Two parallel rods, 58 apart, guide the central foot of a wall-walking robot and carry the whole machine, with up to 45 N m of bending in each where it leaves the foot; 200 are needed a year, for wet outdoor use. Heights run from the underside of the 8 mm aluminium foot, which has a 14 mm reamed bore with a 0.5 mm chamfer at its lower edge and may be machined around it: a 14 mm bush lies at 28.5 to 38.5 and a 12 mm bush at 67 to 82, and the foot moves 20 towards them and 5 away. At the end of the 5 mm travel a washer on the rod's tip, held by an M5 screw, must meet the guide's face at 82, while below the foot there is 12 mm of room, and a screw head comes within 18 mm of the rod's axis.

Bending at the foot decides this rod. A screw up its middle would hollow it just there, so it passes up through the foot and ends in a flange below, solid at the root. At 13.96 mm the stress is 45,000 / 267 = 168 MPa. 420 stainless, bought tempered to 800 MPa, takes that and resists water.

The flange is 34 across and 5 thick, inside the 18 mm radius, with four M5 screws on a 12.5 mm radius. At about 4 kN each they keep it shut to 4 × 4,000 × 17 / 4 = 68 N m.

The two bushes set the step. The thick part ends at 43, and the taper to 11.96 mm ends at 46.5. With the foot raised 20 that is 66.5, just short of the upper bush at 67. The tip stands at 87, so the washer lands after 5 mm. The rod is turned from bar, and both diameters are ground for the bushes.

CAD program (build123d, mm):

```python
"""Centre rod. It passes up through the foot's reamed bore, and is solid where it bends. The foot's underside is at z = 20, so heights here are 20 more than in the brief."""

import math
from build123d import *

UP = (0, 0, 1)
HANGING = (Align.CENTER, Align.CENTER, Align.MAX)
PITCH = {3: 0.5, 4: 0.7, 5: 0.8, 6: 1, 8: 1.25, 12: 1.75}  # ISO metric coarse
CLEAR = {3: 3.4, 4: 4.5, 5: 5.5, 6: 6.6}
LEAD_IN = 0.5
PLAY = 0.04


def polar(r, angle, centre=(0, 0)):
    return centre[0] + r * math.cos(math.radians(angle)), centre[1] + r * math.sin(math.radians(angle))


def circle_of(r, count, start=0):
    return [polar(r, start + 360 * k / count) for k in range(count)]


CUP_H = 20
LIFT_DOWN = 5
ROD_D = 12
CENTRE_ROD_D, CENTRE_ROD_STEP, COLLAR_D, COLLAR_H, COLLAR_SCREWS = 14, (63, 66.5), 34, 5, circle_of(12.5, 4, 45)
TURRET_TOP = 102


def seats(points, out=UP):
    """A place at each point, with its Z pointing out of the face."""
    return [Plane(p, z_dir=out).location for p in points]


def at_z(points, z, out=UP):
    return seats([(x, y, z) for x, y in points], out)


def outline(points, plane=Plane.XY):
    """A sketch through the points; a third number rounds that corner."""
    with BuildSketch(plane) as sketch:
        Polygon(*(p[:2] for p in points), align=None)
        for u, v, r in (p for p in points if len(p) == 3):
            fillet(sketch.vertices().sort_by_distance((u, v, 0))[0], r)
    return sketch.sketch


def turned(profile):
    """Revolves (radius, z) points about Z."""
    revolve(outline(profile, Plane.XZ), Axis.Z)


def drill(places, d, depth, lead_in=0):
    with Locations(*places):
        Cylinder(d / 2, depth, align=HANGING, mode=Mode.SUBTRACT)
        if lead_in:
            Cone(d / 2, d / 2 + lead_in, lead_in, align=HANGING, mode=Mode.SUBTRACT)


def tap(places, size, depth):
    """A blind thread, with its core hole three pitches deeper."""
    drill(places, size, depth)
    drill(places, size - PITCH[size], depth + 3 * PITCH[size])


def bar_profile(d, length):
    return [(0, 0), (d / 2 - LEAD_IN, 0), (d / 2, LEAD_IN), (d / 2, length - LEAD_IN), (d / 2 - LEAD_IN, length), (0, length)]


CENTRE_ROD = [(COLLAR_D / 2 - LEAD_IN, CUP_H - COLLAR_H), (COLLAR_D / 2, CUP_H - COLLAR_H + LEAD_IN), (COLLAR_D / 2, CUP_H), ((CENTRE_ROD_D - PLAY) / 2 + 0.4, CUP_H), ((CENTRE_ROD_D - PLAY) / 2, CUP_H + 0.4),
              ((CENTRE_ROD_D - PLAY) / 2, CENTRE_ROD_STEP[0]), ((ROD_D - PLAY) / 2, CENTRE_ROD_STEP[1]), *bar_profile(ROD_D - PLAY, TURRET_TOP + LIFT_DOWN)[3:]]

with BuildPart() as rod:
    turned([(0, CUP_H - COLLAR_H), *CENTRE_ROD])
    drill(at_z(COLLAR_SCREWS, CUP_H), CLEAR[5], COLLAR_H)
    tap(at_z([(0, 0)], CENTRE_ROD[-1][1]), 5, 10.5)

result = rod.part
```
